Customers may later slide a polarising analyser through the microscope's arm. Until then, the slot for it needs a cap on each side, to keep dust and room light out of the optics.

The slot is 34 mm wide and 8 mm high, with 2 mm corner radii, in a flat painted face. Depths are from that face. The slot's flat roof runs 19 mm in and ends at a square edge. Behind the edge is a cavity whose ceiling is 2.5 mm higher than the roof. The slot's floor is only 7 mm deep. Nothing may reach deeper than 45 mm, to keep the light's path clear.

The cap must go in and come out by hand, without tools and without marking the paint, and must not fall out when the arm is wiped with isopropanol. It carries no other load. With two on each microscope, we need 200 a year.

A cap that fits by hand and holds itself calls for a snap catch, and the roof ends in a square edge for it, 19 mm inside. At 200 a year a mould would not pay, so the cap is sintered from black PA12, catch included.

The face plate is 40 x 13 x 2.5 mm. It laps the slot by 3 mm at the ends and 2.5 mm above and below, which shuts out light. A hollow tongue, 6 mm deep, centres it with 0.25 mm of play all round.

One springy arm, 16 mm wide and 1.25 mm thick, reaches 27 mm in along the roof. Its barb stands 2 mm above the roof, behind the edge, which leaves 0.5 mm below the cavity's ceiling. The barb's back slopes at 45°, so a firm pull releases it, and its longer front slope eases it in.

To pass the roof, the arm bends by up to 2 mm over the 15 mm beyond the tongue. The strain is 1.5 x 1.25 x 2 / 15² = 1.7%, which PA12 takes again and again.

The barb is that high because a wipe can tip the cap in its play. On the 6 mm tongue alone, the cap would tip by 0.5 / 6 = 0.083, or 4.8°. A barb 0.6 mm high, 19.6 mm in, would then drop by 0.083 x 19.6 - 0.25 = 1.4 mm and unhook.

So a heel, 16 mm wide, carries the tongue's underside on to 10 mm in. It runs past the end of the slot's floor, and the cap bears on all 7 mm of that, even when the barb's sloping back lets it slide out a little. The barb, 21 mm in, now drops by 0.5 / 7 x 21 - 0.25 = 1.25 mm at most, so 0.75 mm of it stays hooked. If sintering leaves the tongue 0.2 mm too low, half of that at its top, the barb stands only 1.9 mm above the roof. The drop is then 0.7 / 7 x 21 - 0.35 = 1.75 mm, and 0.15 mm still holds. The heel's tip is bevelled, to spare the paint as it goes in.

CAD program (FreeCAD, mm):

```python
"""Analyser blank."""

import FreeCAD as App
import Part
from FreeCAD import Vector


def about(width, middle=0):
    return middle - width / 2, middle + width / 2


CAP_PLAY = 0.25  # snap-in caps: round the tongue
ANALYSER_BARB, ANALYSER_HEEL = 2, 10  # the catch, whose back slopes at 45 degrees to pull out, and the heel that keeps the cap from tipping off it
FRAME_W = 138
SIDE = FRAME_W / 2
ARM_MOUTH_W = 100
ANALYSER_SLOT = (34, 8)


def prism(corners, span):
    """Extrudes a polygon of (y, z) corners over a span of X."""
    points = [Vector(span[0], y, z) for y, z in corners]
    face = Part.Face(Part.makePolygon(points + points[:1]))
    return face.extrude(Vector(span[1] - span[0], 0, 0))


def block(x, y, z, r):
    """A box over three spans; r rounds its edges that run along Z."""
    box = Part.makeBox(x[1] - x[0], y[1] - y[0], z[1] - z[0], Vector(x[0], y[0], z[0]))
    upright = [e for e in box.Edges if e.BoundBox.XLength < 0.01 and e.BoundBox.YLength < 0.01]
    return box.makeFillet(r, upright)


def make_analyser_blank():
    (w, h), catch = ANALYSER_SLOT, ARM_MOUTH_W / 2 - SIDE
    arm = [(-CAP_PLAY, 0), (-CAP_PLAY, catch + CAP_PLAY), (ANALYSER_BARB, catch - ANALYSER_BARB), (-0.5, catch - 8), (-1.5, catch - 8), (-1.5, 0)]  # from the slot's roof
    heel = [(1.5, 0), (1.5, -ANALYSER_HEEL), (1, -ANALYSER_HEEL), (CAP_PLAY, 1 - ANALYSER_HEEL), (CAP_PLAY, 0)]  # from the slot's floor
    part = block(about(40), about(13), (0, 2.5), 2)
    # Hollow tongue, with a springy arm that catches behind the square edge of the slot's roof
    part = part.fuse(block(about(w - 2 * CAP_PLAY), about(h - 2 * CAP_PLAY), (-6, 0), 2))
    part = part.cut(block(about(w - 3), about(h - 3), (-6, 0), 1))
    part = part.fuse(prism([(h / 2 + y, z) for y, z in arm], about(16)))
    # The heel runs past the end of the slot's floor
    part = part.fuse(prism([(y - h / 2, z) for y, z in heel], about(16)))
    return part.removeSplitter()


result = make_analyser_blank()
Part.show(result)
```
